- Holds the two leaves of an A-frame sign open, one on each side; hooked and unhooked by hand about 1,000 times.
- Datum: the pivot axis on the rear leg, a fixed 5.2 mm round sleeve.
- Catch: an equal sleeve on the front leg, 143.4 mm away and level when the leaves are fully spread. It has 5 mm between its flange and an 8 mm screw head.
- The pivot sleeve's length will follow this part; a spring washer there holds the part flat.
- Must drop on from above, then hold against both spreading and closing. The leaves may close by 5° at most; the hinge line is 154 mm above.
- Pull: 250 N, or 500 N if the other side is left unhooked.
- Released, it lies along a leg 21 mm wide.
- Rain.
- 4,000 needed annually.

A flat strip with a T-shaped notch does the whole job in one piece. The catch enters through a 7.5 mm mouth in the lower edge, then sits in the outer branch under pull. Pushed the other way, it runs 10.8 mm to the inner end, which is 4° at the leaves.

I laser cut it from 3 mm S235, then tumble and zinc plate it. The strip is 17 mm wide, so it lies within the leg, and 160 mm long with round ends. The notch and the pivot hole are both 5.7 mm wide: 0.5 mm of play on the sleeves, and too narrow for the 8 mm head to pass. Only where the mouth meets the notch is there room for it, an 8.6 mm circle; there the strip is free to lift off anyway.

The width is settled by the 5.65 mm web above the notch. The pull acts 5.7 mm below its middle, giving 0.415 MPa per newton: 104 MPa at 250 N and 207 MPa at 500 N, under the 235 MPa yield. The corners of the mouth are rounded to 1 mm, to guide the catch and spare fingers.

CAD program (CadQuery, mm):

```python
"""Stay. The origin is the pivot; the catch bush seats in the outer branch of the T."""

from math import cos, radians, sin
import cadquery as cq

LEAN = 18  # each leaf from upright
THICK = 21
PANEL_T = 6
KNUCKLE_D = 8
PANEL_X = KNUCKLE_D / 2  # back of the panel
FRAME_X = PANEL_X + PANEL_T + THICK / 2  # middle of the timber
STAY_W, STAY_Z = 17, -169
STAY_T = 3
SLOT_W, SLOT_L, MOUTH_W, LIP_R = 5.7, 16, 7.5, 1
BUSH_D = 5.2
SIN, COS = sin(radians(LEAN)), cos(radians(LEAN))
STAY_SPAN = 2 * (FRAME_X * COS - STAY_Z * SIN)
MOUTH_SET = (SLOT_L - BUSH_D) / 2  # from the seated catch bush to the notch's mouth

mouth = STAY_SPAN - MOUTH_SET
result = (
    cq.Workplane("XY")
    .moveTo(STAY_SPAN / 2, 0)
    .slot2D(STAY_SPAN + STAY_W, STAY_W)
    .extrude(STAY_T)
    .moveTo(mouth, 0)
    .slot2D(SLOT_L, SLOT_W)
    .cutThruAll()
    .moveTo(mouth, -STAY_W / 2)
    .rect(MOUTH_W, STAY_W)
    .cutThruAll()
    .edges("|Z")
    .filter(lambda e: abs(abs(e.Center().x - mouth) - MOUTH_W / 2) < 0.01)
    .fillet(LIP_R)
    .faces("<Z")
    .workplane(origin=(0, 0, 0))
    .hole(SLOT_W)
)
```
